Each corner of the station's tower needs a piece that joins two top rails to the post and guides one keel of the landing aircraft home. Datum: the post's centre at its top, u and v pointing outward.

- Post: flat at z = 0, M5 threads at (20.5, 20.5) and (−20.5, −20.5).
- Rails: tubes 60 wide, 66 high, 3 wall. They end 121 mm back from the centre; their axes lie 60 mm outward and 108 mm up. The side toward the station has 5.3 mm screw holes at mid-height, 16 and 44 mm from the end.
- Keel: foot 80 × 36, running outward from the centre, 5° off the diagonal. It rests at z = 16 on a 12 mm rubber pad, 46 wide, which you carry.
- Above the keel, a flange of 130 × 84 from 30 mm inside to 100 mm outside; underside at z = 115.

The aircraft may arrive 40 mm off. It weighs up to 1,510 N, and two corners may take it all. Its shoes have a friction of 0.1. Outdoors, with chemicals; 4,000 a year.

Two rail spigots, a seat and two ramps in one piece, 4,000 times a year, justify a die. I cast it in A380, open below, with 3.2 mm walls, a 4 mm floor and 1° of draft, and powder coat it.

The floor puts the 12 mm pad's top at z = 16. Two knees flank a slot 55 mm wide. That leaves 9.6 mm a side at the post's centre, and less at the keel's outer end, which swings out by 7 mm.

The knees' tops fall toward the corner at a slope of 0.38. When only two corners push and four drag, friction may be nearly half of that, well above 0.1. The same slope keeps the knees under the flange at z = 115.

At the high end the knees are flush with the rails, at 141 mm. Spigots reach 59 mm into the tubes with 0.6 mm of play above and below, and each has two drilled pilots for 4.8 mm tapping screws.

The part in FreeCAD (millimetres):

```python
"""Crown."""

import math
import FreeCAD as App
import Part
from FreeCAD import Vector

TUBE_WALL = 3
HEAD_Z = 2125
PLUG_SCREW_AT = 20.5
RAIL_H, RAIL_V, RAIL_END = 66, 60, 121
CROWN_H, CROWN_WALL, CROWN_FLOOR = 141, 3.2, 4
RAIL_Z = HEAD_Z + CROWN_H - RAIL_H / 2
KNEE_PLAN = [(-122, 28), (-11, 28), (53, 92), (-122, 92)]
KNEE_SIDE = [(-130, -10), (70, -10), (70, 71), (-112, CROWN_H), (-130, CROWN_H)]
KNEE_ARCH = [(-200, -1), (-35, -1), (-40, 39), (-RAIL_END, 78.6), (-200, 78.6)]
SPIGOT_PLAN, SPIGOT_PLAY = [(-182, 32.2), (-112, 32.2), (-112, 87.8), (-182, 87.8)], 0.6
CROWN_PLAN = [(-48, -48), (24, -48), (26, -32), (40, -32), (68, -4), (88, 54), (54, 88), (-4, 68), (-32, 40), (-32, 26), (-48, 24)]
RAIL_SCREWS = (16, 44)
CLEAR = {3: 3.4, 3.5: 3.9, 4: 4.5, 4.2: 4.6, 4.8: 5.3, 5: 5.5, 6: 6.6, 8: 9, 10: 11}
PILOT = {3.5: 2.8, 4.2: 3.3, 4.8: 3.8}
X, Y, Z = Vector(1, 0, 0), Vector(0, 1, 0), Vector(0, 0, 1)
SIDES = (-1, 1)


def tan(angle):
    return math.tan(math.radians(angle))


def inset(points, by):
    """An anticlockwise outline, moved inward."""
    ring = [Vector(x, y, 0) for x, y in points]
    moved = []
    for before, here, after in zip(ring[-1:] + ring, ring, ring[1:] + ring[:1]):
        a, b = Z.cross(here - before).normalize(), Z.cross(after - here).normalize()
        corner = here + (a + b) * (by / (1 + a.dot(b)))
        moved.append((corner.x, corner.y))
    return moved


def outline(points, r, z):
    """A wire through points at height z, its corners rounded by r."""
    ring = [Vector(x, y, z) for x, y in points]
    arcs = []
    for before, here, after in zip(ring[-1:] + ring, ring, ring[1:] + ring[:1]):
        a, b = (before - here).normalize(), (after - here).normalize()
        half = a.getAngle(b) / 2
        reach = r / math.tan(half)
        middle = here + (a + b).normalize() * (r / math.sin(half) - r)
        arcs.append((here + a * reach, middle, here + b * reach))
    edges = []
    for arc, following in zip(arcs, arcs[1:] + arcs[:1]):
        edges.append(Part.Arc(*arc).toShape())
        edges.append(Part.LineSegment(arc[2], following[0]).toShape())
    return Part.Wire(edges)


def side_prism(points, y, width):
    """An (x, z) outline, extruded along Y from y."""
    ring = [Vector(x, y, z) for x, z in points]
    return Part.Face(Part.makePolygon(ring + ring[:1])).extrude(Y * width)


def drafted(points, r, z0, z1, draft):
    """An outline at z0 that narrows toward z1."""
    by = abs(z1 - z0) * tan(draft)
    return Part.makeLoft([outline(points, r, z0), outline(inset(points, by), max(r - by, 0.3), z1)], True, True)


DIAGONAL = (X - Y).normalize()
PLUG_SCREWS = [(s * PLUG_SCREW_AT, s * PLUG_SCREW_AT) for s in SIDES]


def mitred(shape):
    """The shape's mirror image in the mitre plane."""
    return shape.mirror(Vector(0, 0, 0), DIAGONAL)


def crown_shape(wall=0):
    """Both knees with their spigots, down to the post's top at z = 0."""
    knee = drafted(inset(KNEE_PLAN, wall), 5 - wall, 0, CROWN_H + 5, 1)
    knee = knee.common(side_prism(inset(KNEE_SIDE, wall), -2 * RAIL_V, 4 * RAIL_V))
    reach = [(u + (3 * wall if u > -RAIL_END else 0), v) for u, v in inset(SPIGOT_PLAN, wall)]
    spigot = drafted(reach, 6 - wall, 0, CROWN_H - TUBE_WALL - SPIGOT_PLAY - wall, 1)
    half = knee.fuse(spigot).removeSplitter()
    return half.fuse(mitred(half)).removeSplitter()


SPIGOT_FACE = SPIGOT_PLAN[0][1] + (RAIL_Z - HEAD_Z) * tan(1)
bores = []
for along, across in ((X, Y), (Y, X)):
    for end in RAIL_SCREWS:
        at = along * -(RAIL_END + end) + across * SPIGOT_FACE + Z * (RAIL_Z - HEAD_Z)
        bores.append(Part.makeCylinder(PILOT[4.8] / 2, 5 + 1, at - across, across))

arch = side_prism(KNEE_ARCH, 20, 80)
part = crown_shape().cut(arch).cut(mitred(arch))
part = part.fuse(drafted(CROWN_PLAN, 3, 0, CROWN_FLOOR, 3)).removeSplitter()
part = part.cut(crown_shape(CROWN_WALL))
for x, y in PLUG_SCREWS:
    part = part.cut(Part.makeCone((CLEAR[5] + 0.6) / 2, CLEAR[5] / 2, CROWN_FLOOR, Vector(x, y, 0)))
for bore in bores:
    part = part.cut(bore)

result = part.removeSplitter()
Part.show(result)
```
